The front of a floor robot rolls on one small swivelling wheel, and this piece links the wheel to the swivel. Heights are in mm above the floor, on the swivel axis. A 4 steel stem comes down from the chassis to height 19 and must be fixed in the piece; the chassis bears down on it at height 27, inside a round well that is 35.5 across at its mouth and 34.8 at the top. The wheel is 18 across and 12 wide and turns on a 2 steel pin, 18 long. It must trail by itself in any direction, with no grease, among hair and grit. The worst load is 20 N, when the robot is set down nose first. Yearly need: 60,000.

Acetal slides on plastic and steel without grease, so the swivel's thrust face can be part of the moulding: a 7 mm pad that stands 0.6 mm above the rest and touches the well's roof near the axis, where friction has little lever.

The wheel's axle trails the swivel by 7.5 mm. The wheel then swings within a 16.5 mm radius and clears the well by 1.2 mm; more trail would soon rub.

The stem presses 8 mm deep into a 3.94 mm hole with a closed floor, which sets its depth. The hub round it ends 0.5 mm from the wheel. A 33 mm disc fills most of the well's top and keeps hair from the swivel.

Two cheeks hold the pin in 1.96 mm holes. They are about 2.5 mm thick there, so 20 N presses with 20 / (2 × 2.5 × 2) = 2 MPa. It is injection moulded, with two slides for the pin's holes.

CAD program (CadQuery, mm):

```python
"""Caster fork."""

import math

import cadquery as cq

DRAFT = 1
RIB_DRAFT = 0.6
CASTER_WELL_D = 35.5
CASTER_WELL_Z = 27
STEM = (4, 26, 7, 1)
STEM_TOP = 45
ROLLER_D, ROLLER_W, TRAIL, ROLLER_PIN = 18, 12, 7.5, (2, 18)

plate, axle, floor = CASTER_WELL_Z - 0.6, (-TRAIL, ROLLER_D / 2), STEM_TOP - STEM[1]

# plate, thrust face and the drafted boss around the stem
plate_r, thrust_r, boss_r = (CASTER_WELL_D - 2.5) / 2, (STEM[0] + 3) / 2, (STEM[0] + 4) / 2
boss_end = floor - 1.2
boss_end_r = boss_r - (plate - 2.4 - boss_end) * math.tan(math.radians(DRAFT))
fork = (
    cq.Workplane("XZ")
    .polyline([
        (0, boss_end),
        (boss_end_r, boss_end),
        (boss_r, plate - 2.4),
        (plate_r, plate - 2.4),
        (plate_r, plate),
        (thrust_r, plate),
        (thrust_r, CASTER_WELL_Z),
        (0, CASTER_WELL_Z),
    ])
    .close()
    .revolve(360, (0, 0, 0), (0, 1, 0))
)

# cheeks, thinning towards the axle
inner, outer = ROLLER_W / 2 + 0.2, ROLLER_PIN[1] / 2
thinning = (plate - 1 - 4) * math.tan(math.radians(RIB_DRAFT))
rib = (
    cq.Workplane("XZ")
    .polyline([
        (inner, plate - 1),
        (outer, plate - 1),
        (outer - thinning, 4),
        (inner + thinning, 4),
    ])
    .close()
    .extrude(20, both=True)
)
cheek = (
    cq.Workplane("YZ")
    .moveTo(-TRAIL - 3.5, axle[1])
    .threePointArc((-TRAIL, axle[1] - 3.5), (-TRAIL + 3.5, axle[1]))
    .lineTo(6, plate - 1)
    .lineTo(-TRAIL - 4.5, plate - 1)
    .close()
    .extrude(12)
    .intersect(rib)
)
fork = fork.union(cheek).union(cheek.mirror("YZ"))

# roller pin
pin = cq.Workplane("YZ").center(*axle).circle((ROLLER_PIN[0] - 0.04) / 2).extrude(12, both=True)
fork = fork.cut(pin)

# the stem is pressed down to its floor
bore_r, mouth_r = (STEM[0] - 0.06) / 2, (STEM[0] + 0.6) / 2
lead_in = (mouth_r - bore_r) / math.tan(math.radians(44))
bore = (
    cq.Workplane("XZ")
    .polyline([
        (0, floor),
        (bore_r, floor),
        (bore_r, CASTER_WELL_Z - lead_in),
        (mouth_r, CASTER_WELL_Z),
        (0, CASTER_WELL_Z),
    ])
    .close()
    .revolve(360, (0, 0, 0), (0, 1, 0))
)
fork = fork.cut(bore)

result = fork
```
